Tools on our gluing robot bolt to a plate in front of the vertical slide. That plate is yours. Measure x to the right from the slide's centre line, and z upwards from a level 41 mm above the slide's lower end.

Behind it are two ears of the slide, x 37 to 51 on either side, z -41 to 71, with M4 threads at x ±46, z 66, 32, -2 and -36. In front, the standard valve's bracket covers x -37 to -11, z -100 to -16. It needs M4 threads at (-26, -82) and (-26, -34), and two 4 mm dowels pressed in at (-26, -94) and (-26, -22). Customers' own tools want a column of M4 threads, 20 mm apart, on x 0.

Worst load: a tip that hits the work, 120 N up, 25 mm ahead. The needle's tip is at z -161.5; stay at least 30 mm above it. Nothing of the plate's own fixing may stand out in front. 300 a year.

Flat, with all its holes square to one face: this is plate work. I mill it from 6061-T6 tooling plate, 7.94 mm thick, which comes flat enough to leave both faces alone.

The thickness comes from the screws. M4 cap heads are 4 mm high and sit in counterbores 4.4 mm deep, which leaves 3.5 mm of metal beneath them. The load hardly counts: 120 N x 25 mm on a section 106 mm wide gives about 3 MPa.

At 106 mm wide it covers both ears. It runs from z 79 down to -113, past the bracket's lower end and still 48 mm above the needle's tip. Eight screws in four rows hold it.

The dowels are pressed into 3.98 mm holes, 72 mm apart, so a bracket goes back to the same place. Five M4 threads run down the middle from z -15 to -95. A sixth, at (30, -82), is spare; the standard valve's bracket doesn't use it. The corners are rounded 5 mm.

CAD program (CadQuery, mm):

```python
"""Tool plate."""

import cadquery as cq

CLEAR = {3: 3.4, 4: 4.5, 5: 5.5, 6: 6.6, 8: 9}
COUNTERBORE = {3: 6.2, 4: 8, 5: 10, 6: 11}
DOWEL_HOLE = 3.98
PLATE = 7.94
TOOL_PLATE, TOOL_PLATE_Z = (106, 192), -17
TOOL_SCREWS = [(x, 66 - 34 * k) for x in (-46, 46) for k in range(4)]
VALVE_X, VALVE_Z, TOOL_ROWS = -26, -64, [-15 - 20 * k for k in range(5)]
BRACKET_SCREWS = [(0, -18), (0, 30)]
BRACKET_DOWELS = [(0, -30), (0, 42)]

plate = (
    cq.Workplane("XZ")
    .center(0, TOOL_PLATE_Z)
    .rect(*TOOL_PLATE)
    .extrude(PLATE)
    .edges("|Y")
    .fillet(5)
    .faces("<Y")
    .workplane(origin=(0, 0, 0))
    .pushPoints(TOOL_SCREWS)
    .cboreHole(CLEAR[4], COUNTERBORE[4], PLATE - 3.5)
    .pushPoints([(0, z) for z in TOOL_ROWS] + [(30, -82)])
    .hole(4)
)
for points, d in ((BRACKET_SCREWS, 4), (BRACKET_DOWELS, DOWEL_HOLE)):
    plate = (
        plate.faces("<Y")
        .workplane(origin=(VALVE_X, 0, VALVE_Z))
        .pushPoints(points)
        .hole(d)
    )

result = plate
```
